Please design the support for one end of a toy robot's drive axle. The same part serves both ends, so 200,000 a year.

Datum is the deck's underside at the bracket's outermost face, on the axle's centre line. The axle is a plain 2 mm rod, 15 mm below the deck, running outward through the part at up to 270 rpm. Its centre decides a gear mesh, so side play in the bearing should stay near 0.1 mm. A 5 mm plastic sleeve on the axle rubs against the outer face.

The deck takes 2.3 mm tapping screws 5 and 15 mm inboard, on the centre line. A locating peg, 2.35 mm across and 0.75 mm long, enters from below 10 mm inboard and 2.5 mm to either side; it must not touch the deck.

One bracket may carry 1.1 N, because the wheel stands outside it. It is used outdoors in dry weather, and the part should also serve as a general building piece on a 5 mm grid.

The load is small: 1.1 N on a 2 mm rod in 0.8 mm sheet is 1.1 / (2 × 0.8) = 0.69 MPa. A plain hole in steel can therefore be the bearing, with no bush. I stamp the bracket from 0.8 mm DC01 and nickel plate it. That thickness also keeps the 0.75 mm peg off the deck.

Both legs share one pointed outline, 10 mm wide, with holes at 5, 10 and 15 mm from the heel. The pair at 10 mm lies 2.5 mm to each side, so the peg finds its hole whichever way the bracket is turned.

The deck leg has 2.4 mm holes, which pass the screws and locate the peg. The axle leg has a 2.1 mm hole at 15 mm, for close running, and 2.4 mm holes at 5 and 10 mm. Its tip is rounded at 2.5 mm radius about the axle, which gives the 5 mm sleeve a face to rub on. One more hole runs through the bend.

As a general building piece the bracket has to take screws in either leg. A 2.3 mm screw is 0.2 mm too thick for a 2.1 mm hole, so I keep that size to the one hole that has to fit the axle closely. The three at 5 and 10 mm pass the screw with 0.1 mm to spare, as they do in the deck leg.

CAD program (CadQuery, mm):

```python
"""Angle bracket. The leg along X is screwed to the deck; the axle runs in the tip of the leg along Z.

It is drawn upside down: the origin is the brief's datum, X runs inboard and Z runs down from the deck.
"""

from math import cos, pi, radians, sin
import cadquery as cq

GRID = 5
BEARING_D = 2.1  # the drive axle's, closer for the sake of the mesh
CLEAR_D = 2.4  # lets a 2.3 tapping screw pass
BRACKET_T = 0.8  # the brackets carry the deck
STRIP_W = 10
BEND_R, BEND_K = 0.5, 0.38
BRACKET_REACH, BRACKET_SHOULDER = 3 * GRID, 11
BRACKET_TIP_R, BRACKET_NOSE = 2.5, 60
BRACKET_HOLES = [(GRID, 0), (2 * GRID, -GRID / 2), (2 * GRID, GRID / 2), (BRACKET_REACH, 0)]  # from the heel, across
UPRIGHT = cq.Plane(origin=(0, 0, 0), xDir=(0, 0, 1), normal=(1, 0, 0))


def polar(radius, angle):
    return radius * cos(radians(angle)), radius * sin(radians(angle))


def heel(sheet):
    """The right-angle bend between a leg along X and a leg along Z."""
    outside = BEND_R + sheet
    outer_mid = outside - outside * cos(pi / 4)
    inner_mid = outside - BEND_R * cos(pi / 4)
    return (
        cq.Workplane("XZ")
        .moveTo(0, outside)
        .threePointArc((outer_mid, outer_mid), (outside, 0))
        .lineTo(outside, sheet)
        .threePointArc((inner_mid, inner_mid), (sheet, outside))
        .close()
        .extrude(STRIP_W / 2, both=True)
    )


def heel_middle(sheet):
    """Where the middle of that bend lies, measured along either leg."""
    return BEND_R + sheet - pi / 4 * (BEND_R + BEND_K * sheet)


def heel_holes(sheet, *across):
    """The holes that run through that bend, to be subtracted."""
    points = [(heel_middle(sheet), y) for y in across]
    down, inboard = (
        cq.Workplane(plane).pushPoints(points).circle(CLEAR_D / 2).extrude(BEND_R + sheet)
        for plane in ("XY", UPRIGHT)
    )
    return down.union(inboard)


def bracket_leg(plane, tip_hole_d):
    """One pointed leg, from the end of the bend. All its holes but the tip's always pass a screw."""
    root, (nose_x, nose_y) = BEND_R + BRACKET_T, polar(BRACKET_TIP_R, BRACKET_NOSE)
    return (
        cq.Workplane(plane)
        .moveTo(root, STRIP_W / 2)
        .lineTo(BRACKET_SHOULDER, STRIP_W / 2)
        .lineTo(BRACKET_REACH + nose_x, nose_y)
        .threePointArc((BRACKET_REACH + BRACKET_TIP_R, 0), (BRACKET_REACH + nose_x, -nose_y))
        .lineTo(BRACKET_SHOULDER, -STRIP_W / 2)
        .lineTo(root, -STRIP_W / 2)
        .close()
        .pushPoints(BRACKET_HOLES[:-1])
        .circle(CLEAR_D / 2)
        .pushPoints(BRACKET_HOLES[-1:])
        .circle(tip_hole_d / 2)
        .extrude(BRACKET_T)
    )


result = (
    heel(BRACKET_T)
    .union(bracket_leg("XY", CLEAR_D))
    .union(bracket_leg(UPRIGHT, BEARING_D))
    .cut(heel_holes(BRACKET_T, 0))
)
```
